This upright closes the back right corner of a dining cabinet, 547 mm tall between the case's underside and the top, and carries a curved door whose handle, 486 mm from the hinge axis, may take 200 N downward. From its lower inner corner, seen from the front: two back rails, 22 mm thick and 65 mm high, meet the inner edge at top and bottom; a 4 mm back panel laps 21.5 mm onto the rear; a curved top rail, 22 x 55 mm, butts on the front 43.5 mm across and 519.5 mm up; an 18 mm shelf is pinned 30 mm across and 255 mm up. Hinge screws come through 18 mm blocks at 17.5 and 27.5 mm across, 16 mm above and below heights of 87 and 423 mm; the shut door's outer face lies 77 mm across, the top's edge 80 mm, and an anti-tip bracket with screws 32 mm apart sits behind the top rail's joint. We need 400 a year.

The door's load becomes a pull of 200 x 486 / 336 = 289 N at a hinge, so the post must hold screws well. It is solid acacia, planed to 22 mm, sawn, routed and bored.

It is 77 mm wide, so its outer edge is flush with the shut door and covers the door's hinge edge from behind.

The rebate for the panel is 4 mm deep and 22 mm wide. It stops 43 mm short of each end, level with the rails' rebates, and its corners keep the cutter's 6 mm radius. This leaves at least 18 mm of wood for the hinge screws, whose pilot holes go 15.5 mm deep and don't break through.

Two 8 mm dowels per rail stop the joints from turning; one is enough for the shelf. All dowel holes here are 12 mm deep, and the dowels' longer ends go into the neighbours. Pilot holes in the back take the bracket's screws behind the top rail's joint.

CAD program (CadQuery, mm):

```python
"""Right post. The origin is on the front face's inner edge, half way up the post; x runs outward, y to the back and z up."""

import cadquery as cq

RIGHT, LEFT = 1, -1
SIDES = (RIGHT, LEFT)
HEIGHT = 775
STONE_T = 18
BOARD = 18
FRAME = 22
FLOOR, CASE_TOP = 210, HEIGHT - STONE_T  # underside and top of the case
RAIL_H = 55
OPENING = CASE_TOP - RAIL_H - FLOOR - BOARD
MID = FLOOR + BOARD + OPENING / 2  # height of shelves and pulls
BAY = 479  # half the centre opening
END_X = BAY + BOARD
DOOR_R = 300
DOOR_T = 20
CLEAR = 2.5
INNER_R = DOOR_R - DOOR_T
CASE_R = INNER_R - CLEAR
CASE_X = END_X + CASE_R
TOP_RAIL_Z = CASE_TOP - RAIL_H / 2
POST_X = 720
POST_W = 77
BACK_RAIL_H = 65
BACK_H, BACK_Z = CASE_TOP - FLOOR, (CASE_TOP + FLOOR) / 2
MUNTIN_H = BACK_H - 2 * BACK_RAIL_H
PANEL_T = 4
REBATE = 22
REBATE_R = 6
PANEL_Z = (-100, 100)
BRACKET_X = (-16, 16)
DOWEL = 8
IN_FACE = 12
RAIL_Z = (-13, 13)
BACK_RAIL_Z = (15, 47)
END_SHELF_X = 750
RAIL_X = CASE_X - FRAME / 2
HINGE_Z = (-168, 168)
PLATE_ROWS = (27, 37)
PLATE_SCREWS = [(-CLEAR - u, z) for u in PLATE_ROWS for z in (-16, 16)]
PILOT = (2.5, 14.5)
BLOCK_PILOT = (2.5, 15.5)


def holes(plane, places, d, depth):
    """Holes square to the workplane; a positive depth runs along its normal."""
    return plane.pushPoints(places).circle(d / 2).extrude(depth)


side = RIGHT

end = cq.Workplane("YZ")
front = cq.Workplane("XZ")
back = cq.Workplane("XZ", origin=(0, FRAME, 0))
rebate_floor = cq.Workplane("XZ", origin=(0, FRAME - PANEL_T, 0))

panel = (
    back.center(-side * POST_X, 0)
    .rect(2 * (POST_X + REBATE), MUNTIN_H + 2 * REBATE)
    .extrude(PANEL_T)
    .edges("|Y")
    .fillet(REBATE_R)
)

back_rail_dowels = [(BOARD / 2, s * (BACK_H / 2 - z)) for s in SIDES for z in BACK_RAIL_Z]
rail_dowels = [(side * (RAIL_X - POST_X), TOP_RAIL_Z - BACK_Z + z) for z in RAIL_Z]
bracket_screws = [(side * (RAIL_X - POST_X) + x, TOP_RAIL_Z - BACK_Z) for x in BRACKET_X]
shelf_dowel = [(side * (END_SHELF_X - POST_X), MID - BACK_Z)]
hinge_screws = [
    (side * (END_X + INNER_R + u - POST_X), MID - BACK_Z + z + dz)
    for z in HINGE_Z
    for u, dz in PLATE_SCREWS
]
panel_screws = [(side * REBATE / 2, z) for z in PANEL_Z]

result = (
    cq.Workplane("XY")
    .box(POST_W, FRAME, BACK_H)
    .translate((side * POST_W / 2, FRAME / 2, 0))
    .cut(panel)
    .cut(holes(end, back_rail_dowels, DOWEL, side * IN_FACE))
    .cut(holes(front, rail_dowels, DOWEL, -IN_FACE))
    .cut(holes(back, bracket_screws, *BLOCK_PILOT))
    .cut(holes(front, shelf_dowel, DOWEL, -IN_FACE))
    .cut(holes(front, hinge_screws, BLOCK_PILOT[0], -BLOCK_PILOT[1]))
    .cut(holes(rebate_floor, panel_screws, *PILOT))
)
```
